A walking robot stands on one foot at a time. Datum: the leg's axis at the sole, in mm.

- The robot's centre line is 44.75 inward and its centre of mass 86.7 up. It must stand on one foot at a tilt of 8°.
- The other foot has the same outline, turned half round. It also crosses the centre line. When both soles are level, the feet are offset by 34 fore and aft.
- The body's underside comes within 9.7 of the raised sole.
- Leg: 5.5 x 9.5 across, the long side fore and aft, with 0.7 chamfers, ending 0.8 above the sole. At 3.2 up it has an M3 thread facing outward and a plain 3.2 hole, 2.3 deep, in one narrow side, the left one as you look inward.
- Load: 50 N, acting 46 inward.
- Length fore and aft: 85 at most.
- Keep it light; 3,000 a year.

Tilting by 8° moves the weight 86.7 x tan 8° = 12.2 mm, so the foot must reach at least 57 mm inward. I take 60.5, which holds to 10°. A solid plate that long would hit the other foot. A fork with two 6 mm toes, 66 mm over all, lets them pass: at a 34 mm offset the nearest toes are 20 mm apart.

It is milled from 6061-T6 plate, 6.4 mm thick, which leaves 3.3 mm under the body. Pockets right through leave 1.3 mm walls with ribs and save weight. The stem keeps two 2 mm rails: 50 x 39/26 = 75 MPa. The ribbed spine beyond it also twists, and is to be tested.

The leg drops into a blind socket, 0.05 mm larger on each side, and stops on its 0.8 mm floor. That lines up the holes. One M3 screw pulls the leg outward. A second, threaded through the ankle's side, pegs it.

CAD program (FreeCAD, mm):

```python
"""Foot."""

import FreeCAD as App
import Part
from FreeCAD import Vector

LEAD_IN = 0.3
EDGE = 0.4  # chamfer round the foot, above and below
CORNER = 1.3  # milled inside corners
FINE_CORNER = 0.8
CLEAR = {1.6: 1.8, 2: 2.2, 2.5: 2.9, 3: 3.4}
LEG_T = 5.5
LEG_W = 9.5
FOOT_T, FOOT_DEPTH, TOE_W, TOE_TIP = 6.4, 66, 6, 60.5  # on one foot it stands on a slope of 10 degrees
SPINE_X, SPINE_W, HEEL_R, INSTEP_R, TOE_R = 17.5, 7.2, 12, 5, 2.5
STEM_W, ANKLE_L, ANKLE_W, ANKLE_R = 9, 10.5, 16, 1.5
FOOT_WALL, FOOT_RIB = 1.3, 1.5
TOE_RIBS, SPINE_RIBS = (32, 45), (9.5, 18.5)
STEM_POCKET = (11.5, 9, 5)  # middle, length, width
SOCKET_PLAY, ANKLE_FLOOR = 0.1, 0.8  # the leg stops on the socket's floor, which lines up both screws' holes
ANKLE_Z = FOOT_T / 2


def edges_at(shape, z):
    """The edges whose centres lie at a height."""
    return [e for e in shape.Edges if abs(e.CenterOfMass.z - z) < 1e-4]


def span(x0, x1, y0, y1, radius=0):
    """A block as thick as the foot between limits, with round corners if a radius is given."""
    block = Part.makeBox(x1 - x0, y1 - y0, FOOT_T, Vector(x0, y0, 0))
    return block.makeFillet(radius, edges_at(block, FOOT_T / 2)) if radius else block


def corners(block):
    """The upright edges at which the outline of a block kinks."""
    found = []
    outline = edges_at(block, 0)
    for edge in edges_at(block, FOOT_T / 2):
        point = Vector(edge.CenterOfMass.x, edge.CenterOfMass.y, 0)
        ways = [e.tangentAt(t) for e in outline for t in e.ParameterRange if (e.valueAt(t) - point).Length < 1e-4]
        if abs(ways[0].dot(ways[1])) < 0.999:
            found.append(edge)
    return found


def foot_fork(inset=0):
    """The U of spine and toes, narrowed by an inset."""
    half, far = FOOT_DEPTH / 2, 2 * TOE_TIP
    tip = TOE_TIP - inset
    fork = span(SPINE_X + inset, far, inset - half, half - inset, HEEL_R - inset)
    fork = fork.cut(span(SPINE_X + SPINE_W - inset, far, TOE_W - inset - half, half - TOE_W + inset, INSTEP_R + inset))
    fork = fork.common(span(0, tip, -half, half))
    tips = [e for e in edges_at(fork, FOOT_T / 2) if abs(e.CenterOfMass.x - tip) < 1e-4]
    return fork.makeFillet(max(TOE_R - inset, ANKLE_R), tips)


def foot_outline():
    stem = span(0, SPINE_X + 1, -STEM_W / 2, STEM_W / 2)
    ankle = span(-ANKLE_L / 2, ANKLE_L / 2, -ANKLE_W / 2, ANKLE_W / 2, ANKLE_R)
    outline = foot_fork().fuse([stem, ankle]).removeSplitter()
    return outline.makeFillet(ANKLE_R + 0.1, corners(outline))


def foot_pockets():
    middle, length, width = STEM_POCKET
    ribs = [span(x - FOOT_RIB / 2, x + FOOT_RIB / 2, -FOOT_DEPTH / 2, FOOT_DEPTH / 2) for x in TOE_RIBS]
    for y in SPINE_RIBS:
        for side in (-1, 1):
            ribs.append(span(0, TOE_TIP, side * y - FOOT_RIB / 2, side * y + FOOT_RIB / 2))
    ribs.append(span(0, TOE_TIP, -FOOT_RIB, FOOT_RIB))
    pockets = foot_fork(FOOT_WALL).cut(ribs).Solids
    pockets.append(span(middle - length / 2, middle + length / 2, -width / 2, width / 2))
    return [pocket.makeFillet(CORNER, corners(pocket)) for pocket in pockets]


def foot_socket():
    x, y = (LEG_T + SOCKET_PLAY) / 2, (LEG_W + SOCKET_PLAY) / 2
    return span(-x, x, -y, y, FINE_CORNER)


foot = foot_outline()
foot = foot.makeChamfer(EDGE, edges_at(foot, 0) + edges_at(foot, FOOT_T))

foot = foot.cut(foot_socket().translated(Vector(0, 0, ANKLE_FLOOR)))
mouth = [
    e
    for e in edges_at(foot, FOOT_T)
    if abs(e.CenterOfMass.x) < LEG_T / 2 + SOCKET_PLAY and abs(e.CenterOfMass.y) < LEG_W / 2 + SOCKET_PLAY
]
foot = foot.makeChamfer(LEAD_IN, mouth)

foot = foot.cut(foot_pockets())
foot = foot.cut(Part.makeCylinder(CLEAR[3] / 2, ANKLE_L / 2, Vector(-ANKLE_L / 2, 0, ANKLE_Z), Vector(1, 0, 0)))
foot = foot.cut(Part.makeCylinder(3 / 2, ANKLE_W / 2, Vector(0, ANKLE_W / 2, ANKLE_Z), Vector(0, -1, 0)))

result = foot
Part.show(result)
```
